This housing holds a drone motor's speed controller and also carries the motor, passing 197 N of thrust and 7.6 N m to a flat clamp top below, 55 mm wide. Measured from the motor axis, with x outward along the arm, four M4 screws at (±22, ±23) mm pass up through clamp, housing and a 2 mm lid into the motor; leads enter by a 16 mm hole at x = 21. The 1.6 mm board spans x = −81 to 16 on a 1 mm thermal pad, is 48 mm wide between the screws but 35 mm beside them, has 10.6 mm tall capacitors, and locates on 2 mm dowels at (−70, 20.5) and (−13.5, −20.5); it is potted, with a 3 mm sponge gasket between resin and lid to keep spray out, and 1,600 housings are needed yearly.

Heat and clamping load both go through this part, so it is milled from 6061-T6 plate. The case is 126 × 55 × 16.5 mm with a 2.5 mm floor and walls.

Floor, pad, board and capacitors add up to 2.5 + 1 + 1.6 + 10.6 = 15.7 mm, leaving 0.8 mm under the lid. The pocket is 37 mm wide beside the screws and opens to 50 mm in two bays for the board's wide parts. The metal left beside the bays carries the motor screws: 7.6 N m at 31.8 mm radius is 60 N a screw.

A rebate 1 mm wide and 2.2 mm deep marks the resin level and squeezes the 3 mm gasket by 0.8 mm. Two M3 threads at x = −80 hold the lid's far end. The dowel holes are reamed in the floor. Slanting grooves 0.6 mm deep add cooling surface to the sides.

CAD program (build123d, mm):

```python
"""Controller case."""

import math
from collections import namedtuple
from functools import cache
from build123d import *

Drill = namedtuple("Drill", "at along d depth tap tap_depth ream countersink", defaults=(0, 0, 0, 0))
DOWN = (0, 0, -1)
PITCH = {3: 0.5, 4: 0.7, 5: 0.8, 6: 1, 12: 1.75}
CORE = {3: 2.5, 4: 3.3, 5: 4.2}
CLEAR = {3: 3.4, 4: 4.5, 5: 5.5}


def tan(degrees):
    return math.tan(math.radians(degrees))


def corners(x, y, about=(0, 0)):
    return [(about[0] + i * x, about[1] + j * y) for i, j in ((1, 1), (-1, 1), (-1, -1), (1, -1))]


def tapped(at, along, size, depth):
    """A tapped hole, drilled three pitches deeper than its thread."""
    return Drill(at, along, CORE[size], depth + 3 * PITCH[size], size, depth)


POD_W = 55
POD_SCREWS = corners(22, 23)
POD_LEAD_X = 21
POD_LEAD_D = 16
CASE_X = (-85, 41)
CASE_H = 16.5
CASE_WALL = 2.5
CASE_R = 4
LID_SCREWS = [(-80, 22.5), (-80, -22.5)]
LID_REBATE = (1, 2.2)
ESC_DOWEL, ESC_DOWELS = (2, 6), [(-70, 20.5), (-13.5, -20.5)]  # drilled in one set-up with the motor's screw holes, they hold the board's socket, which the motor plugs into, within 0.2 of its place
CASE_HOLES = [*[Drill((x, y, CASE_H), DOWN, CLEAR[4], CASE_H + 1) for x, y in POD_SCREWS],
              *[tapped((x, y, CASE_H), DOWN, 3, 8) for x, y in LID_SCREWS], Drill((POD_LEAD_X, 0, CASE_H), DOWN, POD_LEAD_D, CASE_H + 1),
              *[Drill((x, y, CASE_WALL), DOWN, ESC_DOWEL[0] - 0.2, CASE_WALL + 0.5, ream=ESC_DOWEL[0]) for x, y in ESC_DOWELS]]
CASE_FINS, CASE_FIN_PITCH, CASE_FIN_GROOVE, CASE_FIN_LEAN = 22, 4.6, (2, 0.6), 45


def outline(points, plane=Plane.XY, radius=0, hollows=(), hollow_radius=0):
    """A closed outline with rounded corners; those listed as hollows take the cutter's radius."""
    with BuildSketch(plane) as sketch:
        with BuildLine():
            Polyline(*points, close=True)
        make_face()
        if radius:
            for corner in points:
                fillet(sketch.vertices().sort_by_distance(corner)[0], hollow_radius if corner in hollows else radius)
    return sketch.sketch


def drill(holes):
    """Cuts drilled holes, with their points, in the part that is being built. Threads are plain, at the major diameter."""
    for h in holes:
        r, mouth = (h.ream or h.d) / 2, max(h.tap, h.ream, h.d) / 2
        steps = [(mouth, -0.01), (mouth, h.tap_depth), (r, h.tap_depth)] if h.tap else [(r, -0.01)]
        if h.countersink:
            steps = [(h.countersink / 2, -0.01), (h.countersink / 2, 0), (r, h.countersink / 2 - r)]
        plane = Plane(h.at, z_dir=h.along)
        section = outline([(0, -0.01), *steps, (r, h.depth), (0, h.depth + r / tan(59))], Plane(h.at, plane.x_dir, -plane.y_dir))
        revolve(section, Axis(h.at, h.along), mode=Mode.SUBTRACT)


def case_outline(inset=0):
    with BuildSketch() as sketch:
        with Locations((sum(CASE_X) / 2, 0)):
            RectangleRounded(CASE_X[1] - CASE_X[0] - 2 * inset, POD_W - 2 * inset, CASE_R)
    return sketch.sketch


def case_room(out=0):
    """A long room, and two bays between the screws."""
    start, end, (screw_x, screw_y), boss = CASE_X[0] + CASE_WALL, CASE_X[1] - CASE_WALL, POD_SCREWS[0], 4.5
    bays = [(LID_SCREWS[0][0] + boss, -screw_x - boss), (boss - screw_x, screw_x - boss)]
    with BuildSketch() as room:
        for (x0, x1), half in [((start, end), screw_y - boss), *((bay, POD_W / 2 - CASE_WALL) for bay in bays)]:
            with Locations(((x0 + x1) / 2, 0)):
                RectangleRounded(x1 - x0 + 2 * out, 2 * (half + out), 4.5 + out)
    return room.sketch


@cache
def make_controller_case():
    with BuildPart() as case:
        extrude(case_outline(), CASE_H)
        extrude(Plane.XY.offset(CASE_WALL) * case_room(), CASE_H, mode=Mode.SUBTRACT)
        extrude(Plane.XY.offset(CASE_H) * case_room(LID_REBATE[0]), -LID_REBATE[1], mode=Mode.SUBTRACT)
        for side in (1, -1):  # slanting cooling ribs
            with BuildSketch(Plane.XZ.offset(side * POD_W / 2)):
                with Locations((sum(CASE_X) / 2, CASE_H / 2)), GridLocations(CASE_FIN_PITCH, 1, CASE_FINS, 1):
                    Rectangle(2 * CASE_H, CASE_FIN_GROOVE[0], rotation=side * CASE_FIN_LEAN)
            extrude(amount=CASE_FIN_GROOVE[1], both=True, mode=Mode.SUBTRACT)
        drill(CASE_HOLES)
    return case.part


result = make_controller_case()
```
